- Closes one side of a drone's electronics bay against knocks and stray fingers. It carries no flight load.
- Datum: middle of the floor plate's edge, on the plate's upper face.
- The floor has two 3.4 mm holes for M3 screws from below, 45 mm either side of the middle and 9 mm in from the edge.
- The top plate's underside lies 41 mm up. Corner blocks set that distance, and the wall must not hold the plates apart.
- At each end stands a corner block. Its face runs at 45 degrees, meets the edge line 105.2 mm from the middle, and closes in toward the bay.
- Once the bay is built, a loose nut under the top plate's rim is hard to hold.
- 400 a year, used outdoors.

With no load to carry, 1.5 mm 5052 sheet is enough. It is laser-cut and folded once, so screen and fixing are one piece.

The wall is 40.6 mm high, which leaves 0.4 mm under the top plate; the corner blocks then take the clamping. At 207 mm long, its inner edges just clear the slanting blocks.

The foot is 120 mm long and reaches 15 mm into the bay. Its two 4.2 mm holes take M3 clinch nuts, so the screws go in from below with nothing to hold. Each hole's edge stays 3.9 mm from the bend, on flat metal. The foot is shorter than the wall, so a relief 1.5 mm wide and 4.5 mm high at each end of the fold keeps the sheet from tearing.

The part in CadQuery (millimetres):

```python
"""Side wall. Stands on its foot, with its outer face at y = 0."""

import cadquery as cq

PEM_HOLE = 4.2  # for M3 clinch nuts and standoffs
BODY_H = 45
PLATE = 2
BAY_H = BODY_H - 2 * PLATE
WALL_L, WALL_T, WALL_H = 207, 1.5, BAY_H - 0.4
WALL_FOOT, WALL_FOOT_L, WALL_SCREW_X, WALL_SCREW_IN = 15, 120, 45, 9

bend = (
    cq.Workplane("YZ")
    .moveTo(0, WALL_H)
    .lineTo(0, 2 * WALL_T)
    .tangentArcPoint((2 * WALL_T, 0), relative=False)
    .lineTo(WALL_FOOT, 0)
    .lineTo(WALL_FOOT, WALL_T)
    .lineTo(2 * WALL_T, WALL_T)
    .tangentArcPoint((WALL_T, 2 * WALL_T), relative=False)
    .lineTo(WALL_T, WALL_H)
    .close()
    .extrude(WALL_FOOT_L / 2, both=True)
)

reliefs = (
    cq.Workplane("XZ")
    .rect(WALL_FOOT_L + 2 * WALL_T, 6 * WALL_T)
    .extrude(-WALL_T)
)  # bend reliefs
plate = (
    cq.Workplane("XZ")
    .center(0, WALL_H / 2)
    .rect(WALL_L, WALL_H)
    .extrude(-WALL_T)
    .cut(reliefs)
)

screw_holes = (
    cq.Workplane("XY")
    .pushPoints([(x, WALL_SCREW_IN) for x in (-WALL_SCREW_X, WALL_SCREW_X)])
    .circle(PEM_HOLE / 2)
    .extrude(WALL_T)
)

wall = bend.union(plate).cut(screw_holes)

result = wall
```
